- Seals the place where a servo's lead leaves its case, and keeps the lead from bending sharply at the wall.
- Datum: the wall's outer face, at the centre of its notch.
- Notch: 5.4 wide and 2.9 high in a 0.9 wall, open at the bottom. The grommet is slid in from there, and a cover then closes the notch.
- Lead: flat, three wires side by side, 3.6 × 1.2, straight through the middle. It is threaded through before it is soldered.
- Room: 7.8 wide between two posts inside the wall, but below the notch, in the cover, only 6.4 wide and 0.75 deep at the wall; outside, no further than the mounting ears, 6.75 from the wall.
- Grit and dripping water, IP42. The lead is bent and tugged when the servo is fitted.
- 50,000 a year.

The seal must be tight on two things at once, a moulded notch and a flexible lead, so I want a soft material that yields to both. A thermoplastic elastomer does that and is moulded in a short cycle, round a flat pin that leaves the lead's hole.

The neck is 0.3 mm larger each way than the notch, so the closing cover squeezes it. Two flanges, 6.2 x 4.1 x 1 mm, stand either side of the wall with 0.95 mm between them. They cover the notch's edges and stop the grommet from being pulled out or pushed in.

The hole is a slot of 3.5 x 1.1 mm, 0.1 mm under the lead. That is enough to seal, and the lead can still be threaded through by hand.

Outside, a nose 4.8 mm long tapers from 5.8 x 3.4 to 5.4 x 2.9 mm and spreads the lead's bend. With its flange it reaches 5.8 mm from the wall and stays behind the ears' ends.

CAD program (FreeCAD, mm):

```python
"""Grommet. Along x, with the case's outer face at x = 0 and the nose toward -x."""

import math

import FreeCAD as App
import Part
from FreeCAD import Vector

WALL = 0.9
LIP_PLAY = 0.05  # in all: the neck is this much longer than the wall is thick
NECK_W, NECK_H = 5.4, 2.9  # as it sits in the wall's notch
NECK_SQUEEZE, LEAD_GRIP = 0.3, 0.1  # the free neck is this much larger, and the bore this much under the lead
FLANGE_W, FLANGE_H, FLANGE_T, GROMMET_R = 6.2, 4.1, 1, 0.5
NOSE_L, NOSE_W, NOSE_H = 4.8, 5.8, 3.4
LEAD_D = 1.2


def rounded_rectangle(x, w, h, r):
    """A wire across the x axis, w along y and h along z."""
    y, z = w / 2, h / 2
    k = r * (1 - math.sqrt(0.5))  # from the sharp corner to the arc's middle, along y and z
    return Part.Wire([
        Part.LineSegment(Vector(x, -y + r, -z), Vector(x, y - r, -z)).toShape(),
        Part.Arc(Vector(x, y - r, -z), Vector(x, y - k, -z + k), Vector(x, y, -z + r)).toShape(),
        Part.LineSegment(Vector(x, y, -z + r), Vector(x, y, z - r)).toShape(),
        Part.Arc(Vector(x, y, z - r), Vector(x, y - k, z - k), Vector(x, y - r, z)).toShape(),
        Part.LineSegment(Vector(x, y - r, z), Vector(x, -y + r, z)).toShape(),
        Part.Arc(Vector(x, -y + r, z), Vector(x, -y + k, z - k), Vector(x, -y, z - r)).toShape(),
        Part.LineSegment(Vector(x, -y, z - r), Vector(x, -y, -z + r)).toShape(),
        Part.Arc(Vector(x, -y, -z + r), Vector(x, -y + k, -z + k), Vector(x, -y + r, -z)).toShape(),
    ])


def grommet_bore():
    r = (LEAD_D - LEAD_GRIP) / 2
    y = (3 * LEAD_D - LEAD_GRIP) / 2 - r
    return Part.Face(Part.Wire([
        Part.LineSegment(Vector(0, -y, -r), Vector(0, y, -r)).toShape(),
        Part.Arc(Vector(0, y, -r), Vector(0, y + r, 0), Vector(0, y, r)).toShape(),
        Part.LineSegment(Vector(0, y, r), Vector(0, -y, r)).toShape(),
        Part.Arc(Vector(0, -y, r), Vector(0, -y - r, 0), Vector(0, -y, -r)).toShape(),
    ]))


neck_l = WALL + LIP_PLAY
neck_w, neck_h = NECK_W + NECK_SQUEEZE, NECK_H + NECK_SQUEEZE
neck = Part.makeBox(neck_l, neck_w, neck_h, Vector(0, -neck_w / 2, -neck_h / 2))
flanges = [
    Part.Face(rounded_rectangle(x, FLANGE_W, FLANGE_H, GROMMET_R)).extrude(Vector(FLANGE_T, 0, 0))
    for x in (neck_l, -FLANGE_T)
]
nose = Part.makeLoft([
    rounded_rectangle(-FLANGE_T - NOSE_L, NECK_W, NECK_H, GROMMET_R),
    rounded_rectangle(-FLANGE_T, NOSE_W, NOSE_H, GROMMET_R),
], True, True)
grommet = neck.multiFuse(flanges + [nose]).removeSplitter()

bore = grommet_bore().translated(Vector(-2 * NOSE_L, 0, 0)).extrude(Vector(4 * NOSE_L, 0, 0))
grommet = grommet.cut(bore)

result = grommet
Part.show(result)
```
